Between the mouth of a scooter's propeller duct and its inlet grille there is a 3.5 mm gap, which a coloured trim ring has to close. Take the duct's front face as zero. The duct is 107.6 mm across outside and 102 mm inside, with a counterbore of 104.8 mm, 2.7 mm deep. The grille's rear face stands 3.5 mm ahead, and a spigot on it, 104.2 mm across and 99.6 mm inside at its rear end, reaches back by 1.5 mm. The grille is fixed elsewhere and traps the ring, which carries no thrust. Water flows past the inside, so it should be flush there. The ring sees sun and salt water; 8,000 go into a year's production.

With no load to carry, the ring is chosen for its looks: ASA, which holds its colour in sunlight, injection moulded.

The visible band is 3.5 mm wide and follows the duct's outside. Behind it a spigot 104.2 mm across enters the counterbore. That leaves 0.3 mm all round, enough for a large, thin ring that comes out of the mould slightly oval. The spigot is 2.5 mm long in a 2.7 mm counterbore, so the band seats on the duct's face and not on the bottom.

In front, a rebate 1.7 mm deep takes the grille's 1.5 mm spigot, again with 0.2 mm to spare. The bore is 99.6 mm at its front edge, like the grille's spigot, and widens evenly to the duct's 102 mm at the rear end, so it is flush with both. A plain bore of 102 mm would step outward by 1.2 mm behind the grille. The ring needs no screws or glue: both neighbours centre it, and the grille keeps it in.

CAD program (OpenSCAD, mm):

```openscad
// Inlet ring. The trim ring: a spigot enters the duct, and a rebate takes the grille.
//
// z runs aft along the duct's axis; the duct's front face is at z = 6.5, and the grille's rear face at z = 3.

$fn = 192;

RING_Z = 3;
DUCT_FROM = 6.5;
MOUTH_R = 53.8;
DUCT_WALL = 2.8;
REBATE = 1.4;
REBATE_Z = RING_Z + 1.7;
RING_PLAY = 0.3;
GRILLE_BORE_R = 49.8;  // inside the grille's spigot, at its rear end

inner = MOUTH_R - DUCT_WALL;

module ring() {
    rotate_extrude()
        polygon([
            [MOUTH_R - 0.2, RING_Z],
            [MOUTH_R, DUCT_FROM],
            [inner + REBATE - RING_PLAY, DUCT_FROM],
            [inner + REBATE - RING_PLAY - 0.05, DUCT_FROM + 2.5],
            [inner, DUCT_FROM + 2.5],
            [GRILLE_BORE_R, REBATE_Z],
            [inner + REBATE - 0.1, REBATE_Z],
            [inner + REBATE, RING_Z]
        ]);
}

ring();
```
